This is the fixed stage of a telescopic boom on a glass lifter. Positions run along the boom from its pivot: minus is forward, in mm.

- The next stage is a 100 mm square tube that slides inside on pads. It needs about 5 mm a side.
- Drawn in, that stage's rear end is at +150 and its rear pads are centred at +115. It slides 500 forward. A flange on it comes back to -755.
- The front pads are held inside the mouth, which gets a welded reinforcement outside. They are centred at -667.5 and bear up to 18 kN. They must stay at least 250 from the rear pads.
- The lift cylinder pushes up at -324, where the boom bends with about 7 kN m.
- A sheet cap closes the rear, and an angle sensor with two M5 screws, 44 apart, sits underneath at +146.
- Outdoor use, painted outside. 150 a year.

A 100 mm tube with 5 mm a side needs a 110 mm bore, and a standard 120 × 120 × 5 section has just that. So the stage is stock S355 hollow section, sawn to length. It must be ordered with the inside weld bead removed flush: left as rolled, the bead stands in the 5 mm that the pads fill, and the next stage would jam on it. The bore needs no other machining. Its section modulus is about 81 cm³, so 7 kN m gives about 87 MPa.

The length is 890 mm, from -725 to +165. The front end stays 30 mm clear of the next stage's flange. The rear end covers that stage by 15 mm. With the stage fully out its rear pads stand at -385, 282 mm behind the front ones, which meets the 250.

Three 6.6 mm holes in each face, 22 mm behind the mouth and 38 mm apart, take screws for whatever holds the front pads. They lie ahead of the pads, where the tube hardly bends. Small screw holes at the rear take the cap, on two faces, and the sensor. All are drilled in a jig; the mouth's holes are drilled after welding, in line with the reinforcement round it.

The model, in build123d:

```python
"""Outer tube."""

from build123d import *

OUTER = (120, 5, -725, 165)
CAP_SCREW = (153, 30)
BOOM_SENSOR_U, SENSOR_PITCH = 146, 44
PAD_IN = 22
OUTER_PITCH = 38
CLEAR = {3: 3.4, 4: 4.5, 5: 5.5, 6: 6.6, 8: 9, 10: 11, 12: 13.5, 16: 17.5, 20: 22}  # ISO 273
HIGH = (Align.CENTER, Align.CENTER, Align.MAX)


def drill(d, depth, *places):
    """Holes along -z of each place, in the part that is being built."""
    with Locations(*places):
        Cylinder(d / 2, depth, align=HIGH, mode=Mode.SUBTRACT)


def hollow_section(w, h, wall):
    """Cold-formed hollow section to EN 10219: corners of twice the wall."""
    with BuildSketch(mode=Mode.PRIVATE) as sketch:
        RectangleRounded(w, h, 2 * wall)
        RectangleRounded(w - 2 * wall, h - 2 * wall, wall, mode=Mode.SUBTRACT)
    return sketch.sketch


def on_faces(radius, u, offsets=(0,), turns=(0, 90, 180, 270)):
    """Places on the four faces of a boom tube, z outward and x along it: right, top, left, bottom."""
    return [Rot(0, 0, turn) * Pos(radius, offset, u) * Rot(0, 90, 0) for turn in turns for offset in offsets]


def pad_screws(radius, front, pitch):
    return on_faces(radius, front + PAD_IN, (-pitch, 0, pitch))


def cap_screws(radius):
    return on_faces(radius, CAP_SCREW[0], (-CAP_SCREW[1], CAP_SCREW[1]), (0, 180))


def boom_tube(side, wall, front, rear):
    with BuildPart(mode=Mode.PRIVATE) as tube:
        extrude(Pos(0, 0, front) * hollow_section(side, side, wall), rear - front)
    return tube.part


side, wall, front, _ = OUTER
with BuildPart() as tube:
    add(boom_tube(*OUTER))
    drill(CLEAR[6], wall, *pad_screws(side / 2, front, OUTER_PITCH))
    drill(5, wall, *cap_screws(side / 2), *on_faces(side / 2, BOOM_SENSOR_U, (-SENSOR_PITCH / 2, SENSOR_PITCH / 2), (270,)))

result = tube.part
```
